One bar joins the three handles of a miniature circuit breaker so that a finger moves them together through 90°, 300,000 a year. The handles stand 18 mm apart, and each ends in a tongue 8.4 mm wide and 1.6 mm thick that runs from 7.1 to 11.8 mm from their common axis, with barbs 1.8 mm thick near its tip. Round the same axis the case's cheeks reach out 9.5 mm, but only 8 mm within 5.8 mm of each handle's middle, where an 8.8 mm wide slot lets the handle through; the bar must stay inside the 54 mm case width and 19.5 mm from the axis, and survive a 50 N push in the direction of swing anywhere along its length.

A push on the bar's end is the hard case, because the end overhangs the outer handle's middle by 8 mm. The body is 3.4 mm thick and 3 mm deep. Just inboard of that handle, where it is cored, it sees up to 50 N × 8 mm / 5.4 mm³ = 74 MPa, which PA6-GF30 can carry even when moist, though without much to spare.

The bar is injection moulded, with sockets that press onto the tongues, so no screws or pins are needed. The 1.6 mm slots are 0.2 mm tight on the barbs. Lips 8.4 mm wide follow each tongue down to 7.2 mm from the axis, so it is gripped over 4.6 mm. Wider steps tie the lips to the body. Body and steps both clear the cheeks by 0.3 mm.

Between the sockets the bar is cored by slots of the same width. That leaves 0.9 mm walls and a 1 mm front, so the visible face cools evenly. Its 52 mm length stays 1 mm inside the case at each end.

CAD program (CadQuery, mm):

```python
"""Tie bar. Z runs from its front face toward the handles' axis."""

import cadquery as cq

POLES = 3
MODULE = 18
CHEEK_Z = 5.8
INNER_CHEEK_R = 8
DRUM_W = 8.4
LEVER_T = 3.3
TONGUE_T = 1.6
BAR_R = 12.8

length = POLES * MODULE - 2
part = (
    cq.Workplane("XY")
    .box(length, LEVER_T + 0.1, 3, centered=(True, True, False))
    .faces("<Z").edges().chamfer(0.3)
)

# lips between the cheeks
lips = (
    cq.Workplane("XY", origin=(0, 0, 3))
    .rarray(MODULE, 1, POLES, 1)
    .rect(DRUM_W, LEVER_T + 0.1)
    .extrude(5.6 - 3)
)

# steps that tie the lips together
steps = (
    cq.Workplane("XY", origin=(0, 0, 3))
    .rarray(MODULE, 1, POLES, 1)
    .rect(2 * CHEEK_Z - 0.8, LEVER_T + 0.1)
    .extrude(BAR_R - INNER_CHEEK_R - 0.3 - 3)
)

slots = (
    cq.Workplane("XY", origin=(0, 0, 1))
    .rarray(MODULE, 1, POLES, 1)
    .rect(DRUM_W + 0.1, TONGUE_T)
    .extrude(5.6 - 1)
)
pockets = (
    cq.Workplane("XY", origin=(0, 0, 1))
    .rarray(MODULE, 1, POLES + 1, 1)
    .rect(7, TONGUE_T)
    .extrude(5.6 - 1)
)

result = part.union(lips).union(steps).cut(slots).cut(pockets)
```
